Two hollow drives cross inside a robot's elbow, and this housing holds them. Datum: the elbow axis, along y; the forearm points to -x.

The elbow drive seats at y = -73: a Ø98 body in a bore, sixteen M4 on Ø109. It reaches to y = 28, the last 69 mm at Ø82. The forearm drive's axis runs along x at z = 85. It seats at x = -92: a Ø88 body, eight M4 on Ø99, reaching to x = 6.5, the last 69 mm at Ø82.

Both drives go in from their seats. Their plugs and cables must be reached from behind and from the far side (+y). Two M10 × 1 air unions and an M12 socket for the gripper need places on the outside. Old grease leaves each drive by a Ø8 pipe through the wall: the elbow drive's at y = -50, pointing down, the forearm drive's at x = -71.5, pointing to +y. At the rear, two cable brackets take two M3 screws each, 50 mm apart, at z = 13 and z = 99.5, and an earth wire takes an M4.

Peak torques are 113 N m at the elbow and 54 N m at the forearm. The shoulder lifts this part, so weight counts. Coolant mist; 800 robots a year, one each.

With 85 mm between the axes, the two Ø82 motor bodies pass each other with 3 mm to spare. No wall fits between them, so the housing is one common room with two seats at right angles.

Such a room needs a core, so I sand cast it in A356. The wall is 5 mm round the rear, 6 mm round the nose and 7 to 8 mm round the barrel, and the finished piece weighs 1.9 kg.

The core comes out through the two drive seats and through openings that service needs anyway: the whole rear at x = 72 and a Ø105 mouth on the far side at y = 60. A window milled into the nose gives one more way in. These three openings have threads for covers.

Both drive seats are bored and faced after casting, since their squareness sets the forearm's direction. Each has a reamed hole for a dowel that clocks its drive. The air unions and the socket screw into the far wall, with a milled spot under each. A gusset ties the nose to the elbow's barrel below.

The model, in CadQuery:

```python
"""Elbow housing."""

from math import acos, atan2, cos, degrees, hypot, radians, sin, tan
import cadquery as cq

X, Y, Z = cq.Vector(1, 0, 0), cq.Vector(0, 1, 0), cq.Vector(0, 0, 1)
ELBOW_OFFSET = 85
ARM_FACE = -84
R_FACE = -103
DRAFT = 1.5
STOCK = 2.5
PRINT = 25
LEAD_IN = 0.5
PITCH = {3: 0.5, 4: 0.7, 5: 0.8, 6: 1, 8: 1.25, 10: 1.5, 12: 1.75}
DRILL_POINT = 140


class Drive:
    """A joint cartridge: hollow motor, brake and encoder behind a reducer of that length. Grease comes out behind the teeth, at the angle outlet."""

    def __init__(self, length, cup, bolts, screw, outlet):
        self.length, self.cup, self.bolts, self.screw, self.outlet = length, cup, bolts, screw, outlet


MEDIUM = Drive(29, 98, (109, 16), 4, 270)
SMALL = Drive(26.5, 88, (99, 8), 4, 180)
FLANGE_BACK = 11
DOWEL_LENGTH = 10
DOWEL = 4
GREASE_AT = 5
PIPE_D = 8
TIE_SPAN = 50
TIE_AHEAD = 14.5
AIR_THREAD = 10
FINE = 1
RIM_BOSS = (5.5, 14)
NOSE_R, ELBOW_R, ELBOW_HALF, ELBOW_LOW, ELBOW_TOP, ELBOW_END, ELBOW_WALL = 55, 62, 56, -13, 144, 72, 5
REAR_SCREWS = [(-49, 109), (49, 109), (0, -5.5)]
FAR_FACE = 60
FAR_SCREWS = 108
FAR_MOUTH = 52.5
NOSE_PAD = -57
MOUNTS = (-73, -13)
MOUNT_HALF = 35
MOUNT_TOP = 155
NOSE_SCREWS, NOSE_LIP_SCREWS = [(-73, 128), (-17, 128), (-73, 98), (-17, 98)], [(-73, 57), (-51, 57)]
USER_SOCKET, AIR_OUTLETS = (46, 72), [(46, 100), (24, 100)]
ELBOW_TIES = (13, ELBOW_OFFSET + TIE_AHEAD)
ELBOW_EARTH = (-43, 40)
EARTH_THREAD = 6.5


def ring(d, count, start=0.0):
    return [polar(d / 2, start + 360 * k / count) for k in range(count)]


def polar(r, angle, centre=(0, 0)):
    return centre[0] + r * cos(radians(angle)), centre[1] + r * sin(radians(angle))


def bolts(circle):
    """A bolt circle (diameter, count) that straddles its axes."""
    return ring(*circle, 180 / circle[1])


def on_x(x, points):
    return [cq.Vector(x, y, z) for y, z in points]


def on_y(y, points):
    return [cq.Vector(x, y, z) for x, z in points]


def on_z(z, points):
    return [cq.Vector(x, y, z) for x, y in points]


def side(y):
    """The plane at y on which points read (x, z); heights on it run toward -y."""
    return cq.Plane.named("XZ", (0, y, 0))


def across(x):
    """The plane at x on which points read (y, z); heights on it run toward +x."""
    return cq.Plane.named("YZ", (x, 0, 0))


def oblong(x0, x1, y0, y1, r=0):
    return [(x0, y0, r), (x1, y0, r), (x1, y1, r), (x0, y1, r)]


def disc(centre, r):
    return oblong(centre[0] - r, centre[0] + r, centre[1] - r, centre[1] + r, r)


def bends(corners):
    """For each corner (x, y, radius) of an anticlockwise outline: its place, the ways in and out, and its radius."""
    places = [cq.Vector(x, y, 0) for x, y, _ in corners]
    return [(p, (p - places[k - 1]).normalized(), (places[(k + 1) % len(places)] - p).normalized(), corners[k][2]) for k, p in enumerate(places)]


def inset(corners, by):
    moved = []
    for p, way_in, way_out, r in bends(corners):
        p = p + Z.cross(way_in + way_out) * (by / (1 + way_in.dot(way_out)))
        moved.append((p.x, p.y, r and max(r - (by if way_in.cross(way_out).z > 0 else -by), 1)))
    return moved


def outline(corners, plane):
    """The closed wire round corners (x, y, radius)."""
    wire, last = cq.Workplane(plane), None
    for p, way_in, way_out, r in bends(corners):
        half = acos(way_in.dot(way_out)) / 2 if r else 0
        start, end = p - way_in * (r * tan(half)), p + way_out * (r * tan(half))
        if last is None:
            wire = wire.moveTo(start.x, start.y)
        elif (start - last).Length > 1e-5:
            wire = wire.lineTo(start.x, start.y)
        if r:
            middle = p + (way_out - way_in).normalized() * (r / cos(half) - r)
            wire = wire.threePointArc((middle.x, middle.y), (end.x, end.y))
        last = end
    return wire.close()


def drafted(corners, y, *heights, edge=0):
    """A body that narrows from the plane side(y) to each height, with a radius on its far edges."""
    levels = [outline(inset(corners, abs(h) * tan(radians(DRAFT))), side(y - h)).val() for h in sorted((0, *heights))]
    body = cq.Workplane(obj=cq.Solid.makeLoft(levels, True))
    for h in heights if edge else ():
        body = body.faces("<Y" if h > 0 else ">Y").edges().fillet(edge)
    return body


def spin(corners, plane):
    """Revolves corners (r, z) or (r, z, radius) about the second axis of their plane."""
    return outline([(*c, 0)[:3] for c in corners], plane).revolve(360, (0, 0), (0, 1))


class Holes:
    """Like holes that open at the points toward out. kind: drill, tap, ream, spot (flat floor) or seat (a fit, with a lead-in)."""

    def __init__(self, kind, d, depth, at, out, fine=None):
        self.kind, self.d, self.depth, self.at, self.out = kind, d, depth, at, out
        self.pitch = fine or PITCH.get(d, 0)
        self.drill_d = d - {"tap": self.pitch, "ream": 0.2}.get(kind, 0)
        self.drill_depth = depth + {"tap": 2 * self.pitch, "ream": 1}.get(kind, 0)
        self.tip = self.drill_depth + self.drill_d / 2 / tan(radians(DRILL_POINT / 2))

    def section(self):
        r, pilot = self.d / 2, self.drill_d / 2
        mouth = [(r + LEAD_IN, 0), (r, -LEAD_IN)] if self.kind == "seat" else [(r, 0)]
        floor = [(0, -self.depth)] if self.kind in ("spot", "seat") else [(0, -self.tip)]
        core = [(pilot, -self.depth), (pilot, -self.drill_depth)] if pilot < r else []
        return [(0, 0), *mouth, (r, -self.depth), *core, *floor]


def drill(body, *sets):
    for holes in sets:
        tool = spin(holes.section(), "XZ").val()
        body = body.cut(cq.Compound.makeCompound([tool.moved(cq.Location(cq.Plane(p, normal=holes.out))) for p in holes.at]))
    return body


def pipe_hole(drive, place, reach):
    """What a casting has for a cartridge's outlet pipe; reach: how far its outside lies from the cup."""
    x, y = polar(1, drive.outlet)
    out = place.xDir * x + place.yDir * y
    mouth = place.origin + out * (drive.cup / 2 + reach) + place.zDir * (drive.length + GREASE_AT)
    return Holes("drill", PIPE_D + 0.2, min(reach, 26), [mouth], out)


def flange_dowel(drive):
    """Clocks a cartridge in its casting; the free half of its hole takes the pin that finds the joint's zero."""
    return -drive.bolts[0] / 2, 0


def cartridge_seat(drive, place, depth):
    """What a casting has for a cartridge at that place: a bore for its cup, a ring of threads and a dowel's hole."""
    face = cq.Plane(place.origin + place.zDir * FLANGE_BACK, place.xDir, place.zDir)
    out = -face.zDir
    screws = [face.toWorldCoords(p) for p in bolts(drive.bolts)]
    return [Holes("seat", drive.cup, depth, [face.origin], out), Holes("tap", drive.screw, 2.5 * drive.screw + 0.5, screws, out),
            Holes("ream", DOWEL, DOWEL_LENGTH / 2, [face.toWorldCoords(flange_dowel(drive))], out)]


DRIVE_SEAT = ARM_FACE + FLANGE_BACK


def boss(place, way, r, reach=30):
    """The outline of the metal round a screw, which runs into the wall toward the angle way."""
    return [(*polar(hypot(x, y), way + degrees(atan2(y, x)), place), corner) for x, y, corner in oblong(-r, reach, -r, r, r)]


U_DRIVE = cq.Plane((0, ARM_FACE, 0), (-1, 0, 0), (0, 1, 0))
R_DRIVE = cq.Plane((R_FACE, 0, ELBOW_OFFSET), (0, -1, 0), (1, 0, 0))
NOSE = cq.Plane((0, 0, ELBOW_OFFSET), (0, 0, -1), (0, -1, 0))  # points on it read (radius, x)
NOSE_FRONT = R_FACE + FLANGE_BACK
NOSE_OUTLINE = [(-80, 51, 6), (-47, 51, 6), (-10, 90, 6), (-10, 135, 6), (-80, 135, 6)]
NOSE_WINDOW = [(-66, 68, 7), (-46, 68, 7), (-25, 92, 7), (-25, 121, 7), (-66, 121, 7)]
TOP_BOSS_X = 55
GUSSET, GUSSET_HALF, GUSSET_SWEEP = [(-88, 46), (-58, -14), (-30, 46)], 24, 9
GUSSET_PLUG = cq.Vector((GUSSET[0][0] + GUSSET[1][0] + GUSSET_SWEEP) / 2, -GUSSET_HALF / 2, (GUSSET[0][1] + GUSSET[1][1]) / 2)
GUSSET_OUT = cq.Vector(GUSSET[1][0] - GUSSET[0][0], 0, GUSSET[1][1] - GUSSET[0][1]).cross(cq.Vector(GUSSET_SWEEP, -GUSSET_HALF, 0))
ELBOW_JIG_HOLES = [pipe_hole(MEDIUM, U_DRIVE, ELBOW_R - MEDIUM.cup / 2), pipe_hole(SMALL, R_DRIVE, NOSE_R - SMALL.cup / 2),
                   Holes("tap", 6, 9.5, [GUSSET_PLUG], GUSSET_OUT)]
ELBOW_TIE_HOLES = [(y * TIE_SPAN / 2, z) for z in ELBOW_TIES for y in (-1, 1)]
ELBOW_HOLES = [
    *cartridge_seat(MEDIUM, U_DRIVE, 19), *cartridge_seat(SMALL, R_DRIVE, 17),
    Holes("tap", 3, 7, on_y(NOSE_PAD, NOSE_SCREWS + NOSE_LIP_SCREWS), -Y),
    Holes("tap", 4, 5, on_y(-62, [(-2, 70), (9, 74)]), -Y),
    Holes("tap", 4, 10, on_y(FAR_FACE, ring(FAR_SCREWS, 4)), Y),
    Holes("spot", 20, 1.5, on_y(ELBOW_HALF, [USER_SOCKET, *AIR_OUTLETS]), Y),
    Holes("tap", 12, 9, on_y(ELBOW_HALF - 1.5, [USER_SOCKET]), Y, FINE),
    Holes("tap", AIR_THREAD, 9, on_y(ELBOW_HALF - 1.5, AIR_OUTLETS), Y, FINE),
    Holes("tap", 3, 5, on_y(-ELBOW_HALF, [(NOSE_FRONT + 4.5, ELBOW_OFFSET)]), -Y),
    Holes("tap", 3, 7, on_x(ELBOW_END, ELBOW_TIE_HOLES), X),
    Holes("tap", 4, 10, on_x(ELBOW_END, REAR_SCREWS), X),
    Holes("tap", 4, EARTH_THREAD, on_x(ELBOW_END, [ELBOW_EARTH]), X),
    Holes("tap", 5, 9, on_z(MOUNT_TOP, [(x, y * (MOUNT_HALF - 9)) for x in MOUNTS for y in (-1, 1)]), Z)]


def elbow_section():
    """The rear of the elbow, seen along the forearm."""
    fall = ELBOW_HALF * tan(radians(DRAFT))
    right = [(ELBOW_HALF - 17, ELBOW_LOW + fall, 12), (ELBOW_HALF, ELBOW_LOW + 12, 12), (ELBOW_HALF, ELBOW_TOP - fall, 28)]
    return [(0, ELBOW_LOW, 0), *right, (0, ELBOW_TOP, 0), *((-y, z, r) for y, z, r in right[::-1])]


def elbow_casting():
    nose = spin([(0, NOSE_FRONT - 4.5), (NOSE_R, NOSE_FRONT - 1.5), (NOSE_R, 10), (0, 10)], NOSE)
    for x in MOUNTS:
        nose = nose.union(drafted(oblong(x - 8, x + 8, 110, MOUNT_TOP + STOCK + 1, 4), 0, -MOUNT_HALF, MOUNT_HALF, edge=2.5))
        # the seam where the mount meets the round of the nose
        seam = cq.selectors.BoxSelector((x - 9, -40, 120), (x + 9, 40, ELBOW_OFFSET + NOSE_R + 2), boundingbox=True)
        nose = nose.edges(seam).fillet(4)

    gusset = [outline([(x + GUSSET_SWEEP * abs(k), z, 0) for x, z in GUSSET], side(k * GUSSET_HALF)).val() for k in (-1, 0, 1)]
    return (
        outline(elbow_section(), across(-7)).extrude(ELBOW_END + 13)
        .faces("<X").edges().fillet(7)
        .intersect(drafted(oblong(-50, ELBOW_END + 3.5, -50, 200), 0, -70, 70))
        .union(nose)
        .union(drafted(disc((0, 0), ELBOW_R), 0, STOCK - DRIVE_SEAT, -FAR_FACE - STOCK))
        .union(cq.Workplane(obj=cq.Solid.makeLoft(gusset, True)))
        .union(drafted([(NOSE_FRONT - 3, 62, 4), (-78, 46, 4), (-78, 138, 4), (NOSE_FRONT - 3, 106, 4)], 0, ELBOW_HALF))
        .union(drafted([(-86, 45, 8), (-45, 45, 8), (2, 92, 8), (2, 139.5, 8), (-86, 139.5, 8)], 0, 1.5 - NOSE_PAD, edge=2))
        .union(drafted([(-47, 40, 4), (-35, 36, 4), (4, 80, 4), (-3, 89, 4)], -30, 35, edge=2))
        .union(drafted([(-30, 50, 5), (36, 50, 5), (6, 90, 5)], -30, 32, edge=2))
        .union(drafted(oblong(TOP_BOSS_X - 9, TOP_BOSS_X + 9, 120, ELBOW_TOP + 5, 5), 0, 40, edge=3))
    )


def elbow_core():
    nose, barrel, u_cored, r_cored = NOSE_R - ELBOW_WALL - 1, ELBOW_R - ELBOW_WALL - 2, MEDIUM.cup / 2 - STOCK, SMALL.cup / 2 - STOCK
    core = outline(inset(elbow_section(), ELBOW_WALL), across(3)).extrude(ELBOW_END + PRINT - 3).faces("<X").edges().fillet(3)
    for place in REAR_SCREWS:
        core = core.cut(outline(disc(place, 7), across(ELBOW_END - 14)).extrude(18))
    for pad in (boss(ELBOW_EARTH, 180, 6), *(boss(p, 270, 5) for p in ELBOW_TIE_HOLES[:2]), oblong(-ELBOW_HALF, ELBOW_HALF, ELBOW_TIES[1] - 4.5, ELBOW_TIES[1] + 4.5)):
        core = core.cut(outline(pad, across(ELBOW_END - 11)).extrude(13))
    core = core.union(spin([(0, NOSE_FRONT - PRINT - 2), (r_cored, NOSE_FRONT - PRINT), (r_cored, NOSE_FRONT + 15), (nose, NOSE_FRONT + 15, 3), (nose, 12), (0, 12)], NOSE))
    core = core.union(spin([(0, DRIVE_SEAT - PRINT), (u_cored - 1.1, DRIVE_SEAT - PRINT), (u_cored, DRIVE_SEAT + 15), (barrel - 2, DRIVE_SEAT + 18, 3), (barrel, 0),
                            (FAR_MOUTH, FAR_FACE), (FAR_MOUTH - 1, FAR_FACE + PRINT), (0, FAR_FACE + PRINT)], "XY"))
    # the bosses for the round cover's four screws, with their stock beyond the face
    r, deep = RIM_BOSS
    for place, way in zip(ring(FAR_SCREWS, 4), range(0, 360, 90)):
        core = core.cut(outline(boss(place, way, r, 9), cq.Plane((0, FAR_FACE - deep, 0), (1, 0, 0), (0, 1, 0))).extrude(deep + STOCK))
    return core


# the machined faces bound the casting on all sides but the bottom
faced = cq.Workplane("XY", origin=(NOSE_FRONT, DRIVE_SEAT, -ELBOW_R - 5)).box(
    ELBOW_END - NOSE_FRONT, FAR_FACE - DRIVE_SEAT, MOUNT_TOP + ELBOW_R + 5, centered=False)

elbow = (
    elbow_casting()
    .cut(elbow_core())
    .intersect(faced)
    .cut(outline(inset(NOSE_OUTLINE, -1.5), side(NOSE_PAD)).extrude(9))
    .cut(outline(NOSE_WINDOW, side(-32)).extrude(-NOSE_PAD - 32))
)

result = drill(elbow, *ELBOW_HOLES, *ELBOW_JIG_HOLES)
```
